This is the last link of a robot finger, and it presses on toys with 21 N when a straight finger stalls. The origin is the middle of its joint axis, X toward the tip, Y along the axis, Z to the back of the finger. A servo horn turns it with up to 3.0 N m: its face is at Y 19, with an 8 mm boss and eight M2 threads, 2 deep, on a 16 circle. The servo's corners sweep a radius of 17.

A separate ear takes the idler at Y -19 and meets this part on the plane Y -15, as far as X 38. The gripping side holds a sensor board of 60 x 17 x 1 under a soft skin, with parts 2 high behind it and a plug near X 27. Its 1.8 mm lead must leave at the back without pulling the plug. The link may reach X 110. Horns stay below 50 °C. Forty a year.

Below 50 °C PLA holds its stiffness, and printing gives the pockets and cable passage in one piece. It prints on its flat back, so the layers run along the finger.

The link is a wedge reaching X 88, with a pad sloping at 12.5° and a width that falls to 24.6 at the end. One ear, 4 thick, is in one piece with it and takes all eight horn screws: 3.0 / (8 x 0.008) = 47 N each. The root face stands at X 17.5, 0.5 clear of the servo's corners.

The board sits flush in the pad, over a pocket 2.3 deep for its parts. At the thin end 2.5 of back remains. A window behind the plug gives access. From there a slot leads the wires sideways to half of a 1.6 bore on the joint plane, where the ear squeezes the 1.8 lead.

The model, in CadQuery:

```python
"""Fingertip."""

import math
import cadquery as cq

HORN_FACE = 19
HORN_BOSS = 8
HORN_PCD = 16
M2_CLEAR = 2.2
M2_BORE = 4.2
PILOT_22 = 1.8
PLAY = 0.25  # a side, in printed seats
CHEEK_T = 2.2
EAR_R, EAR_OUT = 11.5, 23
EAR_SINK = EAR_OUT - HORN_FACE - CHEEK_T
TIP_ROOT, TIP_LENGTH, TIP_WIDTH, TIP_CREASE, TIP_CORNER, TIP_EDGE = 17.5, 70.5, 24.6, 14, 6, 2.2
TIP_END = TIP_ROOT + TIP_LENGTH
PAD_ANGLE = 12.5
TIP_WINDOW_X, TIP_WINDOW, TIP_WINDOW_EDGE = 27, (10, 10.5), 0.6
EAR_JOINT_Y = 15
EAR_END = 38
EAR_SCREWS = ((23, 4), (32, 4.5))
CLAMP_D = 1.6
CLAMP_FLARE = 2.8
CLAMP_X = (EAR_SCREWS[0][0] + EAR_SCREWS[1][0]) / 2
LEAD_SLOT_W, LEAD_SLOT_Z = 3.4, (-3, 5)  # passes a JST SH plug on edge
EAR_HOLES = [45 * k for k in range(8)]  # all take screws on the horn, every second one on the idler
TIP_BOARD_X, TIP_BOARD = 50, (60, 17)
BOARD_T = 1
TIP_CHIP_ROOM = 2.3
UP = (True, True, False)


def polar(radius, angle):
    return radius * math.cos(math.radians(angle)), radius * math.sin(math.radians(angle))


def block(x, y, z):
    """A box between the limits given on each axis."""
    return (
        cq.Workplane(origin=(min(x), min(y), min(z)))
        .box(abs(x[1] - x[0]), abs(y[1] - y[0]), abs(z[1] - z[0]), centered=False)
    )


heel = polar(EAR_R, PAD_ANGLE - 90)
along, rise = polar(1, PAD_ANGLE)
PAD = cq.Plane(origin=(heel[0], 0, heel[1]), xDir=(along, 0, rise), normal=(-rise, 0, along))  # the pad face, tangent to the ears


def tip_body():
    """Wedge and both ears, before the removable ear is parted from it."""
    taper = (EAR_OUT - TIP_WIDTH / 2) / (TIP_END - TIP_CREASE)
    rear = -EAR_R - 2
    rear_y = EAR_OUT + taper * (TIP_CREASE - rear)
    tip = (
        cq.Workplane("XY", origin=(0, 0, EAR_R))
        .polyline([(rear, -rear_y), (TIP_END, -TIP_WIDTH / 2), (TIP_END, TIP_WIDTH / 2), (rear, rear_y)])
        .close()
        .extrude(-3 * EAR_R)
        .edges("|Z and >X")
        .fillet(TIP_CORNER)
        .intersect(cq.Workplane(PAD).box(3 * TIP_END, 3 * TIP_END, TIP_END, centered=UP))
    )
    tip = tip.faces("<Z").edges("not <X").fillet(TIP_EDGE)
    profile = (
        cq.Workplane("XZ")
        .moveTo(0, EAR_R)
        .threePointArc((-EAR_R, 0), heel)
        .lineTo(TIP_END + 1, heel[1])
        .lineTo(TIP_END + 1, EAR_R)
        .close()
        .extrude(EAR_OUT, both=True)
    )
    # the fork, with a bevel on the back of its root
    fork = (
        cq.Workplane("XZ")
        .polyline([(rear, rear), (TIP_ROOT, rear), (TIP_ROOT, EAR_R - 2.5), (TIP_ROOT + 3.5, EAR_R + 1), (rear, EAR_R + 1)])
        .close()
        .extrude(HORN_FACE, both=True)
    )
    tip = tip.intersect(profile).cut(fork)
    for plane, y in (("ZX", EAR_OUT), ("XZ", -EAR_OUT)):
        tip = (
            tip.copyWorkplane(cq.Workplane(plane, origin=(0, y, 0)))
            .pushPoints([(0, 0)])
            .hole(HORN_BOSS + 2 * PLAY, EAR_OUT - HORN_FACE)
            .polarArray(HORN_PCD / 2, 0, 360, len(EAR_HOLES))
            .cboreHole(M2_CLEAR + 0.2, M2_BORE, EAR_SINK, EAR_OUT - HORN_FACE)
        )
    # the lead's clamp, half in the wedge and half in the ear
    return (
        tip.copyWorkplane(cq.Workplane("XY", origin=(0, 0, EAR_R)))
        .pushPoints([(CLAMP_X, -EAR_JOINT_Y)])
        .cskHole(CLAMP_D, CLAMP_FLARE, 90, EAR_R)
    )


tip = tip_body().cut(block((-2 * EAR_R, EAR_END + 0.2), (-2 * EAR_OUT, -EAR_JOINT_Y), (-2 * EAR_R, 2 * EAR_R)))

# seat of the sensor board, and room for its chips
board = cq.Workplane(PAD).center(TIP_BOARD_X, 0)
tip = tip.cut(board.box(TIP_BOARD[0] + 2 * PLAY, TIP_BOARD[1] + 2 * PLAY, BOARD_T, centered=UP, combine=False))
tip = tip.cut(board.box(TIP_BOARD[0] - 3, TIP_BOARD[1] - 3, BOARD_T + TIP_CHIP_ROOM, centered=UP, combine=False))

# window for the board's plug
tip = tip.cut(cq.Workplane(origin=(TIP_WINDOW_X, 0, 0)).box(*TIP_WINDOW, 2 * EAR_R))
window_edges = cq.selectors.BoxSelector(
    (TIP_WINDOW_X - TIP_WINDOW[0] / 2 - 0.5, -TIP_WINDOW[1] / 2 - 0.5, EAR_R - 0.5),
    (TIP_WINDOW_X + TIP_WINDOW[0] / 2 + 0.5, TIP_WINDOW[1] / 2 + 0.5, EAR_R + 0.5),
)
tip = tip.faces(">Z").edges(window_edges).chamfer(TIP_WINDOW_EDGE)

tip = tip.cut(block((CLAMP_X - LEAD_SLOT_W / 2, CLAMP_X + LEAD_SLOT_W / 2), (-EAR_JOINT_Y, 0), LEAD_SLOT_Z))
tip = (
    tip.copyWorkplane(cq.Workplane("XZ", origin=(0, -EAR_JOINT_Y, 0)))
    .pushPoints(EAR_SCREWS)
    .hole(PILOT_22, 8)
)

result = tip
```
